This frame carries a one-tonne bench arbor press; we need 3,000 a year for oily workshops. Measure from the ram's vertical axis and the feet, in mm.

The pinion shaft crosses 24.75 behind the ram, 252 up. Its journals are 22 (left, boss face at 51) and 35 (right, boss face at 60); its 34 mm teeth, 14 each side of centre, enter from the right. The ram is 25 square. A 64 x 88 cover, centred at shaft height, seats 13 ahead on four M8 bolts at 48 x 71. A 56 x 18 x 4 wear plate and two M8 adjusters, 42 apart vertically, press the ram's left side.

The 116 x 18 anvil lies at height 58, its 10 mm pin 37 behind the ram. Work 38 across drops through below it. Discs 180 x 60 must fit. Two M10 bench bolts stand 92 apart. Ram force is 9.81 kN.

The load tries to open a C, and the shape has bosses on both sides, so I sand-cast it in grey iron, parted on the web's middle plane. Outside draft is 1 degree, and one core hollows the base.

The throat is 103 deep. A flange 110 x 11 on an 11 mm web takes the tension, about 20 MPa. A keel 40 wide carries 1.06 kN m through the base, and a 12 mm fillet joins flange and deck. The bench bolts pass through solid bosses, so tightening cannot bend the hollow deck.

The ram runs in an open milled channel, 25.1 wide, with a pocket in the left cheek for the wear plate. The bore is stepped, 35 then 22, with its floor 15 left of centre, 1 clear of the teeth; both diameters are bored in one set-up. The table's fork is open to the front and ends in a hole 40 across, which passes the 38 mm work.

The part in build123d (millimetres):

```python
"""Frame."""

from functools import cache
from math import radians, tan
from build123d import *

DRAFT, POCKET_DRAFT = 1, 2
STOCK = 3
BLEND_R, WEB_BLEND_R = 4, 3.5
MODULE = 2.5
TEETH = 11
SHIFT = 0.4
PITCH_R = MODULE * TEETH / 2
RAM_W = 25
RACK_X = MODULE - RAM_W / 2  # pitch line
BASE_FRONT, BASE_L, BASE_W, BASE_H = 44, 272, 136, 56
BASE_REAR = BASE_FRONT - BASE_L
FRONT_R, REAR_R, EDGE_R = 20, 10, 6
TABLE_Z, TABLE_REAR, FORK_W = 58, -77, 36
EDGE_BREAK = 0.5  # round the table and its fork, and at the bench holes
BAY_FRONT, BAY_REAR, PAD_SLOPE = -22, -59, 48
BAY_Y, BAY_R = 24, 14  # the land round the anvil's pin
ARCH_FRONT, ARCH_REAR, ARCH_H, ARCH_R = -5, -190, 8, 5
DROP_D = 42  # the fork's round end at the feet: it passes all that the anvil's widest slot does
END_WALL, WALL, RIB, CELL_R = 12, 6, 7, 10  # the base is hollow and ribbed
DECK, REAR_DECK = 10, 7  # in tension before the throat flange, and idle behind it
KEEL_W = 40  # the middle rib, where it carries the throat's whole moment
BELLY_FRONT, BELLY_REAR, BELLY_Z, BELLY_RAMP = -47, -163, 1, 30  # the keel reaches down between the feet, just clear of the bench
BENCH_D, BENCH_X, BENCH_PITCH = 11, -175, 92  # ISO 273 clearance for two M10 bench bolts
BENCH_BOSS, BENCH_FOOT_D = 22, 20  # solid from each bolt's head down to the bench
BENCH_HOLES = [(BENCH_X, side * BENCH_PITCH / 2) for side in (-1, 1)]
BENCH_MOUTHS = [(x, y, BASE_H - abs(y) * tan(radians(DRAFT))) for x, y in BENCH_HOLES]
BENCH_CSK = BENCH_D + 2 * EDGE_BREAK
WEB_T, WEB_R, WEB_CENTRE, WEB_LEAN, WEB_EDGE_R = 11, 97, (-106, 233), 6, 4.5
THROAT, THROAT_Z, THROAT_R, THROAT_RISE = 103, 142, 58, 20
FLANGE_W, FLANGE_T, FLANGE_EDGE_R, HAUNCH_R = 110, 11, 3, 12
TAPER_X, TAPER_ANGLE, TAPER_R = -88, 24, 60
FLANGE_X = -THROAT - FLANGE_T / 2
HEAD_Z, HEAD_H, HEAD_W, HEAD_FRONT, HEAD_REAR = 252, 88, 64, 13, -30
HEAD_EDGE_R, HEAD_SWEEP, BOSS_EDGE_R = 2, 20, 8
SHAFT_X = RACK_X - PITCH_R - SHIFT * MODULE
COLLAR_BOSS_D, COLLAR_BOSS = 45, 51  # across at the web, and out from it
LEVER_BOSS_D, LEVER_BOSS = 48, 60
CHANNEL_W = RAM_W + 0.1
SMALL_BORE, LARGE_BORE, BORE_FLOOR, BORE_CHAMFER = 22, 35, -15, 0.5  # H7, stepped
OIL_D, OIL_CSK, OIL_IN = 3, 6, 9
OIL_HOLES = [(SHAFT_X, y, HEAD_Z + d / 2 - abs(y) * tan(radians(DRAFT))) for d, y in ((COLLAR_BOSS_D, OIL_IN - COLLAR_BOSS), (LEVER_BOSS_D, LEVER_BOSS - OIL_IN))]
SCREW_D = 8
SCREW_CORE = 6.8
BOLT_THREAD, BOLT_DRILL = 16, 20
BOLT_DY = 48
BOLT_DZ = 71
SIDE_PITCH = 42
BOLTS = [(i * BOLT_DY / 2, j * BOLT_DZ / 2) for i in (-1, 1) for j in (-1, 1)]
SIDE_SCREWS = [(0, j * SIDE_PITCH / 2) for j in (-1, 1)]
SIDE_SEAT_D, SIDE_SEAT = 16, 30.5  # spot faces under the side lock nuts, out from the web
WEAR_W = 18
WEAR_T = 4
WEAR_PLAY, SIDE_POCKET_L = 0.5, 62
ANVIL_OFFSET = 37
PIN_HOLE = 10
ON_END = (Align.CENTER, Align.CENTER, Align.MIN)
HANGING = (Align.CENTER, Align.CENTER, Align.MAX)
HEAD_FACE = Plane.YZ.shift_origin((0, 0, HEAD_Z)).offset(HEAD_FRONT)
SIDE_VIEW = Plane.XZ.shift_origin((0, 0, HEAD_Z))
SHAFT_VIEW = Plane((SHAFT_X, 0, HEAD_Z), x_dir=(1, 0, 0), z_dir=(0, 1, 0))


def walls(body, axis):
    """The faces of a prism that run along the axis, and so take the draft."""
    return [face for face in body.faces() if abs(face.normal_at().dot(axis.direction)) < 0.01]


def off_parting(edges):
    return [edge for edge in edges if edge.center().Y < -0.01]


def base_half(top):
    with BuildPart() as base:
        with Locations((BASE_REAR, -BASE_W / 2, -STOCK)):
            Box(BASE_L, BASE_W / 2, top + STOCK, align=Align.MIN)
        draft(walls(base, Axis.Y), Plane.XZ, DRAFT)
        rear, *_, front = base.faces().sort_by(Axis.Y)[0].edges().sort_by(Axis.X)
        fillet(front, FRONT_R)
        fillet(rear, REAR_R)
    return base.part


def table_half():
    """The raised pad of the table, with a bay in its side that stays as cast."""
    with BuildPart() as table:
        with BuildSketch(Plane.XY.offset(TABLE_Z - DECK)) as plan:
            with Locations((TABLE_REAR, 0)):
                Rectangle(BASE_L, 2 * BASE_W, align=(Align.MIN, Align.CENTER))
            with Locations((BAY_REAR, -BAY_Y)):
                Rectangle(BAY_FRONT - BAY_REAR, BASE_W, align=(Align.MIN, Align.MAX), mode=Mode.SUBTRACT)
            fillet(plan.vertices().group_by(Axis.Y)[1], BAY_R)
        extrude(amount=DECK + 2 * STOCK)
        draft(walls(table, Axis.Z), Plane.XY.offset(TABLE_Z), PAD_SLOPE)
        add(base_half(TABLE_Z + STOCK), mode=Mode.INTERSECT)
    return table.part


def flange_half():
    """The throat flange rises from the base, bends forward and narrows into the head."""
    with BuildPart() as flange:
        with BuildSketch(Plane.XZ):
            with BuildLine():
                upright = Line((-THROAT, BASE_H - DECK), (-THROAT, THROAT_Z))
                bend = JernArc(upright @ 1, upright % 1, THROAT_R, THROAT_RISE - 90)
                PolarLine(bend @ 1, HEAD_REAR + FLANGE_T - (bend @ 1).X, THROAT_RISE, length_mode=LengthMode.HORIZONTAL)
                offset(amount=FLANGE_T, side=Side.LEFT)
            make_face()
        extrude(amount=BASE_W / 2)
        draft(walls(flange, Axis.Y), Plane.XZ, DRAFT)
        with BuildSketch() as plan:
            nose = -FLANGE_W / 2 - TAPER_X * tan(radians(TAPER_ANGLE))
            Polygon((BASE_REAR, 0), (BASE_REAR, -FLANGE_W / 2), (TAPER_X, -FLANGE_W / 2), (0, nose), (0, 0), align=None)
            fillet(plan.vertices().group_by(Axis.Y)[0].sort_by(Axis.X)[-1], TAPER_R)
        extrude(amount=HEAD_Z, mode=Mode.INTERSECT)
        fillet([edge for edge in flange.edges() if edge.bounding_box().max.Y < -1 and edge.length > FLANGE_T + 1], FLANGE_EDGE_R)
    return flange.part


def haunch_half():
    """A wide fillet where the throat flange pulls on the deck; it follows the draft of both."""
    with BuildPart() as haunch:
        with BuildSketch(Plane.XZ), Locations((HAUNCH_R - THROAT, HAUNCH_R + BASE_H)):
            Rectangle(HAUNCH_R + FLANGE_T / 2, HAUNCH_R + FLANGE_T / 2, align=Align.MAX)
            Circle(HAUNCH_R, mode=Mode.SUBTRACT)
        extrude(amount=FLANGE_W / 2 - FLANGE_EDGE_R, dir=(-tan(radians(DRAFT)), -1, -tan(radians(DRAFT))))
        fillet(haunch.edges().filter_by(GeomType.CIRCLE).sort_by(Axis.Y)[0], FLANGE_EDGE_R)
    return haunch.part


def web_half():
    """A round crown and a leaning back; the web's other edges lie inside base, flange and head."""
    with BuildPart() as web:
        with BuildSketch(Plane.XZ):
            with BuildLine():
                crown = CenterArc(WEB_CENTRE, WEB_R, 0, 180 - WEB_LEAN)
                back = PolarLine(crown @ 1, (crown @ 1).Y - BASE_H + DECK, -90 - WEB_LEAN, length_mode=LengthMode.VERTICAL)
                Polyline(back @ 1, (FLANGE_X, BASE_H - DECK), (FLANGE_X, THROAT_Z))
                bend = JernArc((FLANGE_X, THROAT_Z), (0, 1), THROAT_R + FLANGE_T / 2, THROAT_RISE - 90)
                Polyline(bend @ 1, ((crown @ 0).X, HEAD_Z - HEAD_H / 2 + FLANGE_T), crown @ 0)
            make_face()
        extrude(amount=WEB_T / 2)
        fillet(web.faces().sort_by(Axis.Y)[0].edges().sort_by(SortBy.LENGTH)[-2:], WEB_EDGE_R)
    return web.part


def head_half(boss_d, boss):
    with BuildPart() as head:
        with BuildSketch(Plane.XY.offset(HEAD_Z - HEAD_H / 2)):
            root = HEAD_REAR - HEAD_W / 2 * tan(radians(HEAD_SWEEP))
            Polygon((root, 0), (HEAD_REAR, -HEAD_W / 2), (HEAD_FRONT + STOCK, -HEAD_W / 2), (HEAD_FRONT + STOCK, 0), align=None)
        extrude(amount=HEAD_H)
        draft(walls(head, Axis.Y), Plane.XZ, DRAFT)
        fillet([edge for edge in off_parting(head.edges()) if edge.center().X < HEAD_FRONT], HEAD_EDGE_R)
        with Locations(SIDE_VIEW * Pos(SHAFT_X, 0)):
            Cone(boss_d / 2, boss_d / 2 - (boss + STOCK) * tan(radians(DRAFT)), boss + STOCK, align=ON_END)
        fillet(off_parting(head.edges(Select.NEW)), BLEND_R)
        fillet(head.edges().sort_by(Axis.Y)[0], BOSS_EDGE_R)
    return head.part


def frame_half(boss_d, boss):
    with BuildPart() as base:
        add(base_half(BASE_H))
        fillet(off_parting(base.faces().sort_by(Axis.Z)[-1].edges()), EDGE_R)
    with BuildPart() as half:
        add(head_half(boss_d, boss))
        for member, radius in ((flange_half(), BLEND_R), (web_half(), WEB_BLEND_R)):
            add(member)
            fillet([edge for edge in off_parting(half.edges(Select.NEW)) if edge.center().Z > BASE_H], radius)
        add(base.part)
        fillet(off_parting(half.edges(Select.NEW)), BLEND_R)
        add([haunch_half(), table_half()])
    return half.part


@cache
def frame_casting():
    """The outside of the frame as cast, with its machining stock; it parts on the middle of the web."""
    return frame_half(COLLAR_BOSS_D, COLLAR_BOSS) + mirror(frame_half(LEVER_BOSS_D, LEVER_BOSS), Plane.XZ)


def base_cell(outline):
    with BuildPart() as cell:
        deck = DECK if outline.center().X > FLANGE_X else REAR_DECK
        extrude(outline.moved(Pos(Z=ARCH_H)), BASE_H - deck - ARCH_H)
        draft(walls(cell, Axis.Z), Plane.XY.offset(ARCH_H), POCKET_DRAFT)
        fillet(cell.edges().group_by(Axis.Z)[-1], BLEND_R)
    return cell.part


def belly(keel):
    with BuildPart() as part:
        with BuildSketch(Plane.XZ), Locations((BELLY_FRONT, ARCH_H)):
            Trapezoid(BELLY_FRONT - BELLY_REAR, ARCH_H + STOCK, BELLY_RAMP, rotation=180, align=Align.MIN)
        extrude(amount=KEEL_W, both=True)
        extrude(keel.moved(Pos(Z=ARCH_H)), -ARCH_H - STOCK, taper=POCKET_DRAFT, mode=Mode.INTERSECT)
    return part.part


@cache
def base_room():
    """What the core takes out of the base: the fork, the arch between the feet, and four cells between keel, rib and bosses."""
    with BuildSketch() as hollow:
        with Locations((BASE_FRONT - BASE_L / 2, 0)):
            RectangleRounded(BASE_L - 2 * END_WALL, BASE_W - 2 * WALL, CELL_R)
    with BuildSketch() as keel:  # it widens toward the throat and branches round the fork
        side = [(BASE_REAR, RIB / 2), (FLANGE_X, KEEL_W / 2), (-ANVIL_OFFSET, KEEL_W / 2), (-DROP_D / 4, DROP_D / 2 + WALL), (BASE_FRONT, DROP_D / 2 + WALL)]
        Polygon(*[(x, -y) for x, y in side], *reversed(side), align=None)
    with BuildSketch() as cells:
        with Locations((BASE_FRONT - BASE_L / 2, 0)):
            Rectangle(BASE_L - 2 * END_WALL, BASE_W - 2 * WALL)
        add(keel.sketch, mode=Mode.SUBTRACT)
        with Locations((FLANGE_X, 0)):
            Rectangle(RIB, BASE_W, mode=Mode.SUBTRACT)
        with Locations((BENCH_X, -BASE_W / 2), (BENCH_X, BASE_W / 2)):
            Rectangle(BENCH_BOSS, BASE_W - BENCH_PITCH + BENCH_BOSS, mode=Mode.SUBTRACT)
        fillet(cells.vertices(), CELL_R)
    with BuildPart() as room:
        with BuildSketch(Plane.XY.offset(-STOCK)):
            Rectangle(BASE_FRONT + STOCK, FORK_W, align=(Align.MIN, Align.CENTER))
            Circle(DROP_D / 2)
        extrude(amount=TABLE_Z + 3 * STOCK)
        draft(walls(room, Axis.Z), Plane.XY, DRAFT)
        with BuildSketch(Plane.XZ) as arch:
            with Locations((ARCH_REAR, -STOCK)):
                Rectangle(ARCH_FRONT - ARCH_REAR, STOCK + ARCH_H, align=Align.MIN)
            fillet(arch.vertices().group_by(Axis.Y)[-1], ARCH_R)
        extrude(amount=BASE_W, both=True)
        extrude(hollow.sketch.moved(Pos(Z=-STOCK)), STOCK + ARCH_H)
        with BuildSketch(Plane.XY.offset(ARCH_H)), Locations(*BENCH_HOLES):
            Circle(BENCH_FOOT_D / 2)
        extrude(amount=-STOCK - ARCH_H, taper=POCKET_DRAFT, mode=Mode.SUBTRACT)
        add(belly(keel.sketch), mode=Mode.SUBTRACT)
        add([base_cell(outline) for outline in cells.faces()])
    return room.part


with BuildPart() as frame:
    add(frame_casting())
    add(base_room(), mode=Mode.SUBTRACT)
    split(bisect_by=Plane.XY)  # feet
    with Locations((BELLY_REAR, 0, BELLY_Z)):  # belly of the keel
        Box(BELLY_FRONT - BELLY_REAR, BASE_W, STOCK, align=(Align.MIN, Align.CENTER, Align.MAX), mode=Mode.SUBTRACT)
    with Locations((TABLE_REAR - STOCK, 0, TABLE_Z)):  # table
        Box(BASE_L, BASE_W, 2 * STOCK, align=(Align.MIN, Align.CENTER, Align.MIN), mode=Mode.SUBTRACT)
    rim = frame.faces().sort_by_distance((-ANVIL_OFFSET, 0, TABLE_Z))[0].edges()
    chamfer([edge for edge in rim if edge.center().X > BAY_FRONT + 1 or abs(edge.center().Y) > BASE_W / 2 - 1], EDGE_BREAK)
    with Locations(HEAD_FACE):  # seat of the front plate, and the ram's channel
        Box(2 * HEAD_W, 2 * HEAD_H, 2 * STOCK, align=ON_END, mode=Mode.SUBTRACT)
        Box(CHANNEL_W, 2 * HEAD_H, HEAD_FRONT + CHANNEL_W / 2, align=HANGING, mode=Mode.SUBTRACT)
    with BuildSketch(HEAD_FACE):  # pocket of the side wear plate
        with Locations((-RAM_W / 2, 0)):
            SlotOverall(SIDE_POCKET_L, 2 * (WEAR_T + WEAR_PLAY), rotation=90)
    extrude(amount=-WEAR_W - 2 * WEAR_PLAY, mode=Mode.SUBTRACT)
    with Locations(SHAFT_VIEW.offset(LEVER_BOSS), SHAFT_VIEW.offset(-COLLAR_BOSS - 2 * STOCK)):  # ends of the bosses
        Cylinder(LEVER_BOSS_D / 2, 2 * STOCK, align=ON_END, mode=Mode.SUBTRACT)
    with Locations(SHAFT_VIEW.offset(LEVER_BOSS)):
        CounterBoreHole(SMALL_BORE / 2, LARGE_BORE / 2, LEVER_BOSS - BORE_FLOOR)
    mouths = [(SHAFT_VIEW.offset(LEVER_BOSS), LARGE_BORE), (SHAFT_VIEW.offset(BORE_FLOOR), SMALL_BORE), (SIDE_VIEW.offset(COLLAR_BOSS) * Pos(SHAFT_X, 0), SMALL_BORE)]
    for mouth, bore in mouths:  # lead-ins
        with Locations(mouth):
            Cone(bore / 2 - BORE_CHAMFER, bore / 2 + BORE_CHAMFER, 2 * BORE_CHAMFER, align=HANGING, mode=Mode.SUBTRACT)
    with Locations(HEAD_FACE), Locations(*BOLTS):
        CounterBoreHole(SCREW_CORE / 2, SCREW_D / 2, BOLT_THREAD, BOLT_DRILL)
    with Locations(SIDE_VIEW.offset(SIDE_SEAT)), Locations(*SIDE_SCREWS):
        Cylinder(SCREW_D / 2, SIDE_SEAT, align=HANGING, mode=Mode.SUBTRACT)
        Cylinder(SIDE_SEAT_D / 2, COLLAR_BOSS, align=ON_END, mode=Mode.SUBTRACT)
    with Locations(*OIL_HOLES):
        Cylinder(OIL_D / 2, COLLAR_BOSS_D / 2, align=HANGING, mode=Mode.SUBTRACT)
        Cone(0, OIL_CSK, OIL_CSK, mode=Mode.SUBTRACT)
    with Locations(*BENCH_HOLES):
        Cylinder(BENCH_D / 2, BASE_H, align=ON_END, mode=Mode.SUBTRACT)
    with Locations(*BENCH_MOUTHS):
        Cone(0, BENCH_CSK, BENCH_CSK, mode=Mode.SUBTRACT)
    with Locations((-ANVIL_OFFSET, 0)):
        Cylinder(PIN_HOLE / 2, TABLE_Z, align=ON_END, mode=Mode.SUBTRACT)

result = frame.part
```
